- Ornament that finishes the top of a dressing table's mirror tower, so that it reads as furniture.
- Stands on a cornice 388 wide, 102 deep and 18 mm thick, whose upper edges are rounded to 8 mm.
- Datum: middle of the cornice's rear edge, on its upper face. The ornament's mid-plane is 53 mm ahead of it.
- Up to 180 mm of height is free above the cornice.
- Seen from the front at eye level. No fixings may show.
- Carries only itself, upright or tilted back 60 degrees with the tower; it may be dusted or knocked by hand.
- Quantity: one a year.

A low outline suits a part that is only looked at, and keeps it hard to knock off. The crest is 320 mm long, which leaves 34 mm of cornice at each end. It rises from 26 mm at the ends to about 38 mm near the middle, then dips into a notch.

I rout it from 18 mm spruce in one set-up, grain along its length. The notch has a 14 mm radius, which a router cutter can follow and which leaves 17 mm of wood under it. The outer corners take 6 mm and the front's upper edges 3 mm.

Two blind dowels, 85 mm each side of the middle, hold it. Their 8 mm holes leave 5 mm of wood in front and behind, and go 19 mm up where the crest is 33 mm high.

The part in FreeCAD (millimetres):

```python
"""Crest, drawn lying on its back: x runs along it, y is up and z is to the front.

The origin is the middle of its foot at the rear face, 44 mm ahead of the brief's datum.
"""

import FreeCAD as App
import Part
from FreeCAD import Vector

BOARD = 18                                   # edge-glued spruce
LEFT, RIGHT = -1, 1
CREST_HALF, CREST_END, CREST_PEAK, CREST_NOTCH, CREST_EDGE_R = 160, 26, (30, 38), 13, 3
CREST_R, CREST_NOTCH_R = 6, 14                       # the cutter rounds the notch
DOWEL = 8
DOWEL_IN_EDGE = 18
Y, Z = Vector(0, 1, 0), Vector(0, 0, 1)

MID = BOARD / 2
CREST_DOWELS = [Vector(s * 85, 0, MID) for s in (LEFT, RIGHT)]


def dowel_holes(part, places, depth):
    return part.cut([Part.makeCylinder(DOWEL / 2, depth + 1, p, Y) for p in places])


def outline(*corners):
    """A board with a polygon's outline; a third number is the radius of that corner."""
    points = [Vector(c[0], c[1], 0) for c in corners]
    shape = Part.Face(Part.makePolygon(points + points[:1])).extrude(Z * BOARD)
    for c in corners:
        if len(c) == 3:
            middle = Vector(c[0], c[1], MID)
            shape = shape.makeFillet(c[2], [e for e in shape.Edges if e.CenterOfMass.distanceToPoint(middle) < 0.01])
    return shape


def symmetric(*half):
    """The corners of a right half, and those of the left half after them."""
    return [*half, *[(-c[0], *c[1:]) for c in reversed(half) if c[0]]]


def rim(part, z):
    """The edges of the face at height z."""
    return [e for e in part.Edges if abs(e.BoundBox.ZMin - z) < 0.01 and abs(e.BoundBox.ZMax - z) < 0.01]


crest = outline(*symmetric((CREST_HALF, 0), (CREST_HALF, CREST_END, CREST_R), (*CREST_PEAK, CREST_R), (0, CREST_NOTCH, CREST_NOTCH_R)))
crest = crest.makeFillet(CREST_EDGE_R, [e for e in rim(crest, BOARD) if e.CenterOfMass.y > 1])
crest = dowel_holes(crest, CREST_DOWELS, DOWEL_IN_EDGE)

result = crest
Part.show(result)
```
